The base carries the drive of a bench shaker and must weigh at least 6 kg to keep it in place; 3,000 are needed a year. In mm from the centre of the shaker's tray when swung fully forward, taken down to bench level (y forward, z up), three upright shafts at (0, 52.75) and (±58, −55.25) each run in a 28 x 8 bearing with its top at z 80 and a 22 x 6 bearing on z 48, kept by a 22 mm bore circlip, with up to 340 N turning with the shaft at z 100. A 42 mm square motor stands up from z 42 at (0, −46.4), sliding 3 mm each way in y on M5 screws at x ±35; M6 foot screws enter at z 20, at (±100, −112) and (±84, 195), M4 cable clips sit on z 60 at (±61, 10) and (±61, 90), and the housing leaves x ±100, or ±115 behind y −95.

Weight and stiffness are both wanted, so I use cast iron: about 1.0 dm³ x 7.2 kg/dm³ = 7 kg, with no separate ballast. Sand casting suits 3,000 a year and this chunky shape.

A plate 194 x 210 x 15 mm lies on two rails, 26 mm wide, that run to the feet. Three 42 mm hubs rise from it, leaving 7 mm of wall round the upper bearings. Sides have 2° of draft, and pads stand proud so that the faces round them can stay as cast.

Each hub is bored in steps from above, 28, 24, 22 and 19 mm, so both seats can be cut in one set-up and stay in line. The load turns with the shaft, so the seats are 0.015 mm under the bearings' size and grip the outer rings. A 23 mm groove takes the circlip.

The motor passes through a 52 x 58 mm window, which leaves 8 mm each way in y for its slide. Four 6.6 mm holes take fixture bolts.

The part in CadQuery (millimetres):

```python
"""Base."""

import math
import cadquery as cq


def sin(degrees):
    return math.sin(math.radians(degrees))


def tan(degrees):
    return math.tan(math.radians(degrees))


def both_sides(*points):
    return [(side * x, y) for x, y in points for side in (-1, 1)]


WALL = 3
FLOOR_Z = 17
FEET = both_sides((100, -112), (84, 195))
THROW = 1.25
SHAFTS = [(0, 54), *both_sides((58, -54))]  # the driven one first
AXES = [(x, y - THROW) for x, y in SHAFTS]
BELT_CENTRES = 99.18
MOTOR_AT = (0, AXES[0][1] - BELT_CENTRES)
MOTOR_SCREWS = both_sides((35, 0))
PAD_Z, MOTOR_Z, BASE_Z, BASE_T, HUB_Z = FLOOR_Z + WALL, 42, 45, 15, 80
BASE_W, BASE_Y, RAIL_W, HUB_D, MOTOR_WINDOW = 194, (-96, 114), 26, 42, (52, 58)
FIXTURE_HOLES, FIXTURE_D = both_sides((60, -87), (32, 100)), 6.6
UPPER = (12, 28, 8, 17.1)
LOWER = (10, 22, 6, 13.8)
BORE_CLIP = (23, 1, 2.5)
LOWER_CLIP = (9.6, 1, 1.8)
CLIP_PLAY = 0.1
UPPER_Z = HUB_Z - UPPER[2]
LOWER_Z = 48
BORE_CLIP_Z = LOWER_Z + LOWER[2]
GROOVE_W = LOWER_CLIP[1] + CLIP_PLAY
PRESS = 0.015
BORES = [(UPPER[1] - PRESS, UPPER_Z), (24, BORE_CLIP_Z + 3), (LOWER[1] - PRESS, LOWER_Z), (19, MOTOR_Z)]  # down each hub: diameter, floor
BORE_MOUTHS = [(BORES[0][0], HUB_Z), (BORES[2][0], BORES[1][1])]  # each seat has a lead-in
FOOT_THREAD = (6, 1, 16)
MOTOR_THREAD = (5, 0.8, 10.5)
CABLE_THREAD = (4, 0.7, 8)
CABLE_X = 50
CABLE_YS = (10, 90)
CABLE_ARM = 11
CABLE_SCREWS = both_sides(*[(CABLE_X + CABLE_ARM, y) for y in CABLE_YS])


def place(shape, points, z):
    """Copies of a shape at points on the level z."""
    return (
        cq.Workplane("XY", origin=(0, 0, z))
        .pushPoints(points)
        .eachpoint(lambda loc: shape.moved(loc), True)
    )


def cylinders(d, height, points, z):
    """Upright cylinders at points, standing on the level z."""
    return cq.Workplane("XY", origin=(0, 0, z)).pushPoints(points).circle(d / 2).extrude(height)


def post(d, height, draft=1):
    """A drafted boss or core pin, d across at its free end on z = 0; its root lies at height."""
    ends = (d / 2, d / 2 + abs(height) * sin(draft))
    return cq.Solid.makeCone(*ends, abs(height), cq.Vector(0, 0, 0), cq.Vector(0, 0, 1 if height > 0 else -1))


def tapped(d, pitch, depth):
    """A blind thread from z = 0 upward, and the drilled hole beyond it."""
    drilled = cq.Workplane("XY").circle((d - pitch) / 2).extrude(depth + 3 * pitch)
    return cq.Workplane("XY").circle(d / 2).extrude(depth).union(drilled).val()


def rail_outline(plane, inset):
    """The right-hand rail, with a short arm out to its rear foot; here "front" is the rear foot's y and "back" the front foot's."""
    r = RAIL_W / 2 - inset
    (arm_x, front), (x, back) = FEET[1], FEET[3]
    return (
        plane.moveTo(x - r, back)
        .threePointArc((x, back + r), (x + r, back))
        .lineTo(x + r, front + r)
        .lineTo(arm_x, front + r)
        .threePointArc((arm_x + r, front), (arm_x, front - r))
        .lineTo(x, front - r)
        .threePointArc((x - r * sin(45), front - r * sin(45)), (x - r, front))
        .close()
    )


def rounded_rect(width, height, radius):
    return cq.Sketch().rect(width, height).vertices().fillet(radius)


def base_casting():
    """A plate on two rails, parted at its underside."""
    rail_h = BASE_Z - PAD_Z - 2
    foot_of_rail = rail_outline(cq.Workplane("XY", origin=(0, 0, PAD_Z + 2)), rail_h * tan(2))
    rail = rail_outline(foot_of_rail.workplane(offset=rail_h), 0).loft(ruled=True)
    plate = (
        cq.Workplane("XY", origin=(0, sum(BASE_Y) / 2, BASE_Z))
        .placeSketch(rounded_rect(BASE_W, BASE_Y[1] - BASE_Y[0], 12))
        .extrude(BASE_T, taper=2)
    )
    casting = rail.union(rail.mirror("YZ")).union(plate)

    # coves between rails and plate
    cove_plane = cq.Workplane("XZ", origin=(FEET[3][0] - RAIL_W / 2 - 2.7, sum(BASE_Y) / 2, BASE_Z - 2.9))
    cove_l = (BASE_Y[1] - BASE_Y[0]) / 2 - 1
    cove = (
        cove_plane.rect(4, 4, centered=False).extrude(cove_l, both=True)
        .cut(cove_plane.circle(3).extrude(cove_l, both=True, combine=False))
    )
    casting = casting.union(cove).union(cove.mirror("YZ"))

    casting = casting.union(place(post(HUB_D, BASE_Z + BASE_T - HUB_Z, 2), AXES, HUB_Z))
    casting = (
        casting.edges("%CIRCLE")
        .filter(lambda e: e.radius() > HUB_D / 2 and abs(e.Center().z - BASE_Z - BASE_T) < 0.1)
        .fillet(3)
    )
    casting = casting.union(place(post(20, 3, 6), FEET, PAD_Z))

    motor_pads = (
        cq.Workplane("XY", origin=(0, MOTOR_AT[1], BASE_Z))
        .pushPoints(MOTOR_SCREWS)
        .slot2D(32 + 12.6, 12.6, 90)
        .extrude(MOTOR_Z - BASE_Z, taper=5)
    )
    casting = (
        casting.union(motor_pads)
        .edges()
        .filter(lambda e: abs(e.Center().z - BASE_Z) < 0.01 and abs(abs(e.Center().x) - MOTOR_SCREWS[1][0]) < 7)
        .fillet(2.2)
    )

    window_h = BASE_T + 3
    flare = window_h * tan(2)
    window = (
        cq.Workplane("XY", origin=(*MOTOR_AT, BASE_Z))
        .placeSketch(
            rounded_rect(*MOTOR_WINDOW, 6),
            rounded_rect(*[size + 2 * flare for size in MOTOR_WINDOW], 6 + flare).moved(
                cq.Location(cq.Vector(0, 0, window_h))
            ),
        )
        .loft(ruled=True)
    )
    return casting.cut(window)


base = base_casting()
for d, floor in BORES:
    base = base.cut(cylinders(d, HUB_Z - floor, AXES, floor))
for d, mouth in BORE_MOUTHS:
    base = base.cut(place(cq.Solid.makeCone(d / 2, d / 2 + 0.5, 0.5), AXES, mouth - 0.5))
base = base.cut(cylinders(BORE_CLIP[0], GROOVE_W, AXES, BORE_CLIP_Z))
base = base.cut(place(tapped(*FOOT_THREAD), FEET, PAD_Z))
base = base.cut(place(tapped(*MOTOR_THREAD), [(x, y + MOTOR_AT[1]) for x, y in MOTOR_SCREWS], MOTOR_Z))
cable_hole = tapped(*CABLE_THREAD).moved(cq.Location(cq.Vector(0, 0, 0), cq.Vector(1, 0, 0), 180))
base = base.cut(place(cable_hole, CABLE_SCREWS, BASE_Z + BASE_T))
base = base.cut(cylinders(FIXTURE_D, BASE_T, FIXTURE_HOLES, BASE_Z))

result = base
```
